The latch of a keg coupler must return by itself when the user lets go of its trigger. Datum: the latch's pivot axis; x toward the grip's end, z up, square to the lever.

- Pivot pin: 3 mm.
- Latch: a channel 9.6 mm wide inside, floor 15 mm below the pivot. At rest it slopes 10° down from the lever; it swings 12° in and 8° out.
- Lever: cross rib from x 35.2 to 37.7, underside at z 4.8, lower rear edge rounded to a radius of 2.4 mm, free behind.
- A fixed post fills the space within 51 mm of the lever's hinge, which lies at x −54, z 8.3.
- Force on the trigger, 32 mm from the pivot: about 10 N at rest, under 20 N fully squeezed.
- Beer, water; ten keg changes a day for five years.
- 20,000 a year.

There is room round the pivot pin, so I use a torsion spring between lever and latch.

The wire is 1.7 mm stainless 301, coiled 3.4 turns to a mean diameter of 10 mm. The coil is 7.9 mm wide and fits the 9.6 mm channel. One leg runs under the cross rib and hooks up behind it; the other lies on the latch's floor. Squeezing winds the coil tighter, the better direction for a formed spring.

I estimate 10 N mm per degree. With 32° of preload that is 320 N mm, or 10 N on the trigger; fully squeezed, 440 N mm or 14 N. The stress is then 32 × 440 / (π × 1.7³) × 1.15 for curvature, about 1,050 MPa. Hard-drawn 301 should carry this, but life is to be tested.

The price of this wire and coil is a tight fit: the coil passes the post by only 0.3 mm.

The part in CadQuery (millimetres):

```python
"""Latch spring. As fitted; free, its legs stand further apart.

The origin is the coil's middle, 2.4 toward the grip's end from the pivot axis and 1.05 below it.
Here x runs toward the grip's end, y is up and z lies along the pivot pin.
"""

from math import cos, radians, sin, sqrt, tan
import cadquery as cq

PIN_D = 3
LEVER_ANGLE = 25
PIVOT = (54, -8.3)
STOP_X = 89.2
STOP_Z = -3.5
WALL = 2.5
LATCH_ANGLE = 15
FLOOR_Z = -15
WIRE, COIL_R, COIL_PITCH, COIL_TURNS, LEG_ANGLE, LEG_END, HOOK_R = 1.7, 5, 1.8, 3, 14, 6.5, 2.4  # latch spring
LATCH_TILT = LEVER_ANGLE - LATCH_ANGLE
COIL_WRAP = 360 * COIL_TURNS + 180 - LEG_ANGLE - LATCH_TILT
KNEE_R, COIL_DROP = HOOK_R + WIRE / 2, PIVOT[1] + COIL_R + WIRE / 2 - STOP_Z  # the upper leg runs level under the cross rib
COIL_SHIFT = sqrt((COIL_R - WIRE / 2 - PIN_D / 2 - 0.05)**2 - COIL_DROP**2)  # the legs draw the coil back against the pivot pin


def spring_legs():
    """Centre lines from the coil outward: one leg hooks round the lever's cross rib, the other lies on the latch's floor."""
    z, hook = COIL_PITCH * COIL_WRAP / 720, STOP_X + WALL + WIRE / 2 - PIVOT[0] - COIL_SHIFT
    leg, tilt = radians(LEG_ANGLE), radians(LATCH_TILT)
    start = cq.Vector(-COIL_R * sin(leg), -COIL_R * cos(leg), -z)
    fall = start.y + COIL_SHIFT * sin(tilt) - COIL_DROP * cos(tilt) - FLOOR_Z - WIRE / 2
    knee = start + cq.Vector(fall / tan(leg), -fall, 0)
    turn = cq.Location((0, 0, 0), (0, 0, 1), -LATCH_TILT)
    return ([cq.Vector(0, COIL_R, z), cq.Vector(hook, COIL_R, z), cq.Vector(hook, COIL_R + LEG_END, z)],
            [cq.Vector((turn * cq.Location(point)).toTuple()[0])
             for point in (start, knee, knee + cq.Vector(LEG_END, 0, 0))])


upper, lower = spring_legs()
top = cq.Plane(origin=(0, 0, upper[0].z), xDir=(0, 1, 0), normal=(0, 0, -1))
hook_leg = cq.Wire.makePolygon(upper[::-1]).fillet(KNEE_R)
coil = cq.Wire.makeHelix(COIL_PITCH, 2 * upper[0].z, COIL_R, lefthand=True).moved(top.location)
floor_leg = cq.Wire.makePolygon(lower).fillet(KNEE_R)
path = cq.Wire.assembleEdges(hook_leg.Edges() + coil.Edges() + floor_leg.Edges())

result = (
    cq.Workplane("XZ", origin=upper[2].toTuple())
    .circle(WIRE / 2)
    .sweep(path, transition="transformed")
)
```
